On the side of a robot's turning body, a cast duct leads the arm's cables into a 34 mm conduit, and this part closes the duct against knocks and weld spatter while letting a fitter reach the cables. The duct's flat rim has five corners at (8, 322), (−84, 264), (−86, 206), (28, 204) and (77, 257) mm, measured forward from the vertical turning axis and up from the floor, with M4 threads at (6, 310), (−75, 215), (24, 213) and (65, 256). The conduit leaves forward through a slot that is open at the rim, its surface 5 mm below the rim face; 300 are needed each year.

The cover carries no load and lies on a flat face, so a flat sheet is enough. I laser cut it from 2 mm mild steel, which stands knocks and spatter, and paint it. It sits on the turning body close to the axis, where its weight hardly matters.

The outline follows the five corners of the rim, rounded by 6 to 8 mm, so no edge stands out to catch a sleeve. Four 4.5 mm holes match the threads and leave some play for the casting.

The sheet also closes the open side of the conduit's slot. With the cover off, the conduit can be laid in or lifted out sideways without pulling its cables through a hole. The 5 mm gap means that the sheet does not press on the conduit, so it needs no bulge or bend.

CAD program (CadQuery, mm):

```python
"""Duct cover."""

import cadquery as cq

CLEAR = {3: 3.4, 4: 4.5, 5: 5.5, 6: 6.6, 8: 9, 10: 11, 12: 13.5, 16: 18}

COVER_T = 2
DUCT = [(8, 322, 6), (-84, 264, 8), (-86, 206, 6), (28, 204, 8), (77, 257, 6)]
DUCT_SCREWS = [(6, 310), (-75, 215), (24, 213), (65, 256)]

cover = cq.Workplane("XY").polyline([corner[:2] for corner in DUCT]).close().extrude(COVER_T)
for x, y, radius in DUCT:
    cover = cover.edges(cq.selectors.NearestToPointSelector((x, y, COVER_T / 2))).fillet(radius)

result = (
    cover.faces(">Z")
    .workplane(origin=(0, 0, 0))
    .pushPoints(DUCT_SCREWS)
    .hole(CLEAR[4])
)
```
